This panel closes one side of an engine housing, under a tilting hood. Take x from the axle toward the operator, and z from the floor. In side view the hood's outline is upright at x -372, slopes at 40 degrees from z 770 to its top at 940, and ends at x 1,060, with 100 mm outer radii. Its rubber seal sits on the panel's edge, which must run 34 mm inside that outline. Posts take M6 screws at (-83.5, 535), (420, 535) and (1,015, 719), and a tab behind the panel meets the middle post at z 840. The closed hood rests about 80 N on it. Below, the end of an axle rocks up to z 475. The exhaust at (735, 640) and a pull starter around (825, 545) must stay open. 600 a year.

The panel is a cover that lies flat against the posts, so it is a plain laser-cut sheet. DC01 at 1.2 mm is stiff enough with three screws and the tab, and the hood's 80 N acts in its plane.

The upper edge follows the hood's outline 34 mm inside it. The corner radii become 66 mm, so the gap stays even and the seal runs round without a kink.

The lower edge runs at z 500, clear of the axle's rocking end by 25 mm and below the two front screws. Behind x 672 it steps up to z 683. That leaves the exhaust's centre about 38 mm from the edge and gives a hand room at the starter. A 95 mm radius eases the inner corner of the step, where a thin vibrating sheet would otherwise start to crack. The frame is welded, and its posts can stand about 2 mm out over these 500 to 600 mm spacings. Holes of 6.6 mm would leave the M6 screws only 0.3 mm each way, and the screws might miss their threads. The three holes are therefore 10 mm, which gives 2 mm each way, and an 18 mm washer under each screw's head covers the hole even when the screw stands at its edge.

The part in CadQuery (millimetres):

```python
"""Side panel."""

from math import cos, radians, sin, tan
import cadquery as cq

POST = 40
CHEEK_Y = 103.5
FRONT_X, MID_X, REAR_X = POST / 2 - CHEEK_Y, 420, 1015
DECK_Z = 555
HOOD_TOP = 940
HOOD_REAR = 1060
NOSE_X = -372
NOSE_BOTTOM = 545
NOSE_KNEE_Z = 770
NOSE_SLOPE = 40
HOOD_R, EDGE_R, EDGE_LIP = 100, 28, 3
SLOPE_L = (HOOD_TOP - NOSE_KNEE_Z) / sin(radians(NOSE_SLOPE))
PANEL_T = 1.2
PANEL_SCREW_ZS = {FRONT_X: (535,), MID_X: (535,), REAR_X: (719,)}
PANEL_SCREWS = [(x, z) for x, zs in PANEL_SCREW_ZS.items() for z in zs]

NOSE_BENDS = (NOSE_SLOPE, 90 - NOSE_SLOPE)
SETBACKS = [HOOD_R * tan(radians(a / 2)) for a in NOSE_BENDS]
BROW = (NOSE_X + SLOPE_L * cos(radians(NOSE_SLOPE)) + SETBACKS[0], HOOD_TOP - HOOD_R)  # centres of the two bends
CHIN = (NOSE_X + HOOD_R, NOSE_KNEE_Z - SETBACKS[1])


def side_edge(inset):
    """The line of the hood's nose and top, inset from its skin, from the front foot to the rear end."""
    r = HOOD_R - inset
    return [(NOSE_X + inset, NOSE_BOTTOM + 3), (NOSE_X + inset, CHIN[1] + r * tan(radians(NOSE_BENDS[1] / 2)), r),
            (BROW[0] - r * tan(radians(NOSE_BENDS[0] / 2)), HOOD_TOP - inset, r), (HOOD_REAR, HOOD_TOP - inset)]


TRIM_INSET = EDGE_R + EDGE_LIP

# a third number rounds that corner
points = [*side_edge(TRIM_INSET + 3), (HOOD_REAR, 683, 4), (672, 683, 95), (652, 500, 6), (-222, 500, 10)]

part = (
    cq.Workplane("XZ", origin=(0, PANEL_T / 2, -DECK_Z))
    .polyline([p[:2] for p in points])
    .close()
    .pushPoints(PANEL_SCREWS)
    .circle(10 / 2)  # M6 with 18 mm washers: 2 mm each way for the welded posts
    .extrude(PANEL_T)
)
for p in points:
    if len(p) == 3:
        corner = cq.selectors.NearestToPointSelector((p[0], 0, p[1] - DECK_Z))
        part = part.edges(corner).fillet(p[2])

result = part
```
